- Holds any pen with a barrel of 8 to 15 mm upright on a plotter's moving slide. The user changes pens by hand.
- Datum: the slide's flat face, midway between two M3 threads that stand 22 mm apart, one above the other.
- Pen: parallel to the face and centred on the threads. A 10 mm barrel has its axis 14.5 mm out.
- Thumbscrew: M4, 15 mm long, pointing at the face midway between the threads. It turns in a threaded bush, 4 mm long, with a 6.04 mm knurled shank and a flange 7.5 mm across and 1 mm thick on the pen's side.
- Finger-tight thrust: about 200 N. It must not bend the part for good.
- Side load on the pen: 55 N.
- The slide's weight adds to the pen force, so keep it light.
- Indoors, handled daily.
- 2,000 a year.

Two V-notches 50 mm apart keep the pen upright, and their 120° angle centres every barrel sideways. They are cut in two tabs, 13 mm deep, bent out from a back of 20 x 52 mm. From one side of the back a band 15 mm high reaches round the pen and carries the thumbscrew, so its thrust closes within one piece.

The band's inside stands 26.5 mm from the face. A 15 mm barrel reaches 24.9 mm, which leaves 0.6 mm to the bush's flange.

The thrust bends the band at its corner: 200 N x 15.5 mm on a section of 15 x 2 mm gives 310 MPa. Annealed 304 would yield, so the sheet is half hard, with 760 MPa, bent round a 4 mm inner radius.

Two millimetres hold too few turns of M4 thread, so a 6 mm hole takes the pressed bush. The blank is laser cut, bent, reamed and tumbled.

The model, in CadQuery:

```python
"""Pen clamp. Its back lies on z = 0; two notched tabs take the pen, and a band reaches round it for the thumbscrew."""

from math import radians, sin, tan
import cadquery as cq


def grid(xs, ys):
    return [(x, y) for y in ys for x in xs]


def both(size, middle=0):
    return middle - size, middle + size


CLEAR = {3: 3.4, 4: 4.5, 5: 5.5}  # ISO 273 clearance holes
CLAMP_T = 2
CLAMP_R = 4
CLAMP_W, CLAMP_H, TAB_L, VEE = 20, 52, 13, 120
BAND_H, BAND_FRONT, BAND_REACH, BAND_END = 15, 16.5, 28.5, 6
CLAMP_HOLES = grid([0], both(11))
BUSH_SEAT = 6
PEN_D = 10
PEN_OUT = 14.5
VEE_ROOT = PEN_OUT - PEN_D / 2 / sin(radians(VEE / 2))
VEE_HALF = (TAB_L - VEE_ROOT) * tan(radians(VEE / 2))

clamp_inside = (
    cq.Workplane("XY", origin=(0, 0, CLAMP_T))
    .box(CLAMP_W, CLAMP_H - 2 * CLAMP_T, TAB_L, centered=(True, True, False))
    .edges("|X and <Z")
    .fillet(CLAMP_R)
)
vee = (
    cq.Workplane("XZ")
    .polyline([(0, VEE_ROOT), (VEE_HALF, TAB_L), (-VEE_HALF, TAB_L)])
    .close()
    .extrude(CLAMP_H, both=True)
)
clamp = (
    cq.Workplane("XY")
    .box(CLAMP_W, CLAMP_H, TAB_L, centered=(True, True, False))
    .edges("|X and <Z")
    .fillet(CLAMP_R + CLAMP_T)
    .cut(clamp_inside)
    .cut(vee)
)

band_inside = (
    cq.Workplane("XY", origin=(-BAND_END, 0, CLAMP_T))
    .box(BAND_END + BAND_FRONT - CLAMP_T, BAND_H, BAND_REACH - 2 * CLAMP_T, centered=(False, True, False))
    .edges("|Y and >X")
    .fillet(CLAMP_R)
)
band = (
    cq.Workplane("XY", origin=(-BAND_END, 0, 0))
    .box(BAND_END + BAND_FRONT, BAND_H, BAND_REACH, centered=(False, True, False))
    .edges("|Y and >X")
    .fillet(CLAMP_R + CLAMP_T)
    .cut(band_inside)
)

result = (
    clamp.union(band)
    .copyWorkplane(cq.Workplane("XY", origin=(0, 0, CLAMP_T)))
    .pushPoints(CLAMP_HOLES)
    .hole(CLEAR[3])
    .copyWorkplane(cq.Workplane("XY", origin=(0, 0, BAND_REACH)))
    .pushPoints([(0, 0)])
    .hole(BUSH_SEAT, CLAMP_T)
)
```
